Between the housing of a robot's wrist joint and its plastic cap there is a wedge-shaped gap, because the two are cut at different slants. Fill it with a ring that stays on the cap and presses on the housing's soft gasket.

Heights are along the joint's axis, from its output face. The gasket's squeezed face crosses the axis at 82.1 mm and rises at 23°; the cap's edge crosses it at 89 mm and rises at 18° toward the same side. Here both neighbours are about 89.8 mm across outside, and they widen toward the cap's top by about 1 mm in 30. The cap is 84 mm inside and the housing 82 mm, with leads close to the wall.

The ring shows, in a pale colour of its own. It sees hands, dust and coolant drips, and no load but the gasket's. Ninety a year.

The two slants leave a ring that is low on one side and high on the other: about 2.4 mm where the cuts rise and 11.4 mm opposite. Turned stock would need two angled cuts and a fixture for each. Powder-printed PA12 comes out in this shape directly, and filled and painted it gets its pale colour before it meets the cap.

I keep it a separate piece, glued to the cap, so that the colour edge is sharp without masking.

The bore is 84 mm, the same as the cap's, so there is no step between the two to catch the leads. The housing and its gasket stand 1 mm further in, and the leads must be kept off that ledge as the cap goes on. Outside, the ring follows the joint's slight taper and stands 0.2 mm proud of the housing all round, and 0.12 to 0.17 mm proud of the cap. The wall is then about 3 mm, which bears on most of the gasket's width and is stiff enough for the thin side to survive handling before gluing.

The part in build123d (millimetres):

```python
"""Small cap ring."""

from functools import cache
from math import cos, radians, sin
from types import SimpleNamespace as Sizes
from build123d import *

BIG = Sizes(r=57, seat=50, hollow=43.5, deep=12, m=4, count=8, screw="Sunk screw M4x12")
SLIM = Sizes(r=41, seat=36, hollow=30, deep=9, m=3, count=6, screw="Sunk screw M3x10")
LARGE = Sizes(
    name="Large", coupling=BIG, r_nose=59, r=62, top=160, branch_z=73, reach=77, blend=8, rim_z=110, cap_z=121, cap_edge=7,
    posts=(45, 135, 225, 315), post_r=51, post=30, cap_screw=16,
    # everything inside the housing
    nose=4, room=56.5, gear_r=55, gear_z=8, gear_top=42, seat_z=46, m=4, bolts=12, bolt_r=51, bolt=40, out_bolts=16, out_r=43, out_bolt_r=38.5, out_bolt=20,
    flex_r=31, cam_z=(14, 26), cam_bearing=(22.6, 9), key=Sizes(w=3, length=10, shaft=1.8, hub=1.4), bearing=(35, 47, 7),
    stator=(45, 27.5, 49, 77), rotor_r=16, ledge=80, bore=12, tube=(11, 9.5),
    plate=3, ratchet=(15, 29.5, 37), pin=(33, 5), solenoid=(180, 20, 20), disc_r=22, plugs=(152, 0, 275, 208), ways=(-25, 27, 247), harness=6, lead=4, lead_way=5, rise_r=42, notch=5.5,
    lining_r=21, flat=1, spring=(8, 4), pull=2,
    watts=500, amps=13, rated=67, peak=157, speed=180, gear="size 25", grams=dict(fixed=620, out=640, cam=170, stator=620, rotor=200, bearing=30, solenoid=45, pin=5))
SMALL = Sizes(
    name="Small", coupling=SLIM, r_nose=43.5, r=45.5, top=120, branch_z=51, reach=55, blend=5, rim_z=81, cap_z=89, cap_edge=6,
    posts=(60, 180, 300), post_r=36, post=25, cap_screw=8,
    # everything inside the housing
    nose=3, room=41, gear_r=40, gear_z=7, gear_top=33, seat_z=36, m=3, bolts=12, bolt_r=37, bolt=30, out_bolts=12, out_r=31, out_bolt_r=26.5, out_bolt=16,
    flex_r=21.5, cam_z=(11, 20), cam_bearing=(15.15, 6.2), key=Sizes(w=2, length=8, shaft=1.2, hub=1), bearing=(25, 37, 7),
    stator=(32, 20, 39, 55), rotor_r=11.5, ledge=58, bore=9.5, tube=(9, 7.5),
    plate=2.5, ratchet=(11, 21, 27), pin=(24, 4), solenoid=(120, 14, 16), disc_r=16, plugs=(152, 0, 268, 206), ways=(-27, 33, 233), harness=4.5, lead=3, lead_way=5.8, rise_r=30, notch=4.5,
    lining_r=15, flat=0.7, spring=(6, 3), pull=1,
    watts=150, amps=4, rated=24, peak=54, speed=225, gear="size 17", grams=dict(fixed=250, out=250, cam=60, stator=210, rotor=75, bearing=22, solenoid=22, pin=2.5))
RIM_SLANT = 23
CAP_SLANT = 18
GASKET = (1.5, 1)  # the cap's gasket, free and squeezed
PACK = Sizes(plate=1.2, lining=1, friction=0.35, ground=0.1, play=0.025, nut=5, pitch=0.75, lock=200)
BOARD = 1.6
READ_HEAD = (4, 8, 4)
POWER_PLUG, FINE_PLUG = (9.6, 13.8, 24), (7.8, 8.5, 16)  # Mini-Fit Jr. and Nano-Fit, for motors and tool: neither mates with the bus's Micro-Fit
LARGE.motor_plug, SMALL.motor_plug = Sizes(piece="Large motor plug", size=POWER_PLUG, r=43), Sizes(piece="Motor plug", size=FINE_PLUG, r=29)
STOCK = 2  # left on the castings for machining
for j in (LARGE, SMALL):
    j.bearing_z = (j.gear_z - 5, j.seat_z - 1 - j.bearing[2])
    j.ring_z = j.gear_z + j.m + 1
    j.ratchet_z = j.ledge + j.plate + 1
    j.stroke = j.plate + 2.5
    j.board_z = j.ledge + j.plate + j.post
    j.board_r = j.post_r + 4
    j.disc_z = (j.board_z - READ_HEAD[2] - 6, j.board_z + BOARD + READ_HEAD[2] + 1)
    j.cap_seat = j.board_z + BOARD + j.post
    j.lead_r = j.stator[0] - 2
    j.face_z = (j.ratchet_z + PACK.ground, j.ratchet_z + j.plate - PACK.ground)
    j.lining_z = (j.face_z[0] - PACK.lining, j.face_z[1])
    j.press_z = (j.lining_z[0] - PACK.plate, j.lining_z[1] + PACK.lining)
    j.nut_z = j.press_z[1] + PACK.plate + j.spring[1]
    j.key.z = sum(j.cam_z) / 2 - 0.5
    j.plug_r = (j.pin[0] + 4, j.lead_r - 2, j.motor_plug.r, j.lead_r)


def contour(*points, plane=Plane.XZ):
    """A closed outline; a third number at a corner chamfers it."""
    corners = []
    for before, p, after in zip(points[-1:] + points[:-1], points, points[1:] + points[:1]):
        here = Vector(*p[:2])
        corners += [here + (Vector(*q[:2]) - here).normalized() * p[2] for q in (before, after)] if len(p) > 2 else [here]
    return plane * Face(Wire.make_polygon(corners))


def turn(face, at=Pos(), mode=Mode.ADD):
    """Revolves a section about the z of a frame."""
    revolve(at * face, Axis.Z.located(at), mode=mode)


def named(maker, *args):
    return cache(lambda: maker(*args))


def slanted(z, angle):
    return Plane(origin=(0, 0, z), z_dir=(-sin(radians(angle)), 0, cos(radians(angle))))


def barrel_r(j, z):
    return j.r_nose + (j.r - j.r_nose) * (z - j.nose + STOCK) / (j.top - j.nose + STOCK)


def cap_ring(j):
    """The pale wedge between housing and cap."""
    with BuildPart() as piece:
        turn(contour((j.room + 1, j.nose), (barrel_r(j, j.nose) + 0.2, j.nose), (j.r + 0.2, j.top), (j.room + 1, j.top)))
        split(bisect_by=slanted(j.rim_z, RIM_SLANT).offset(GASKET[1]), keep=Keep.TOP)
        split(bisect_by=slanted(j.cap_z, CAP_SLANT), keep=Keep.BOTTOM)
    return piece.part


make_small_cap_ring = named(cap_ring, SMALL)

result = make_small_cap_ring()
```
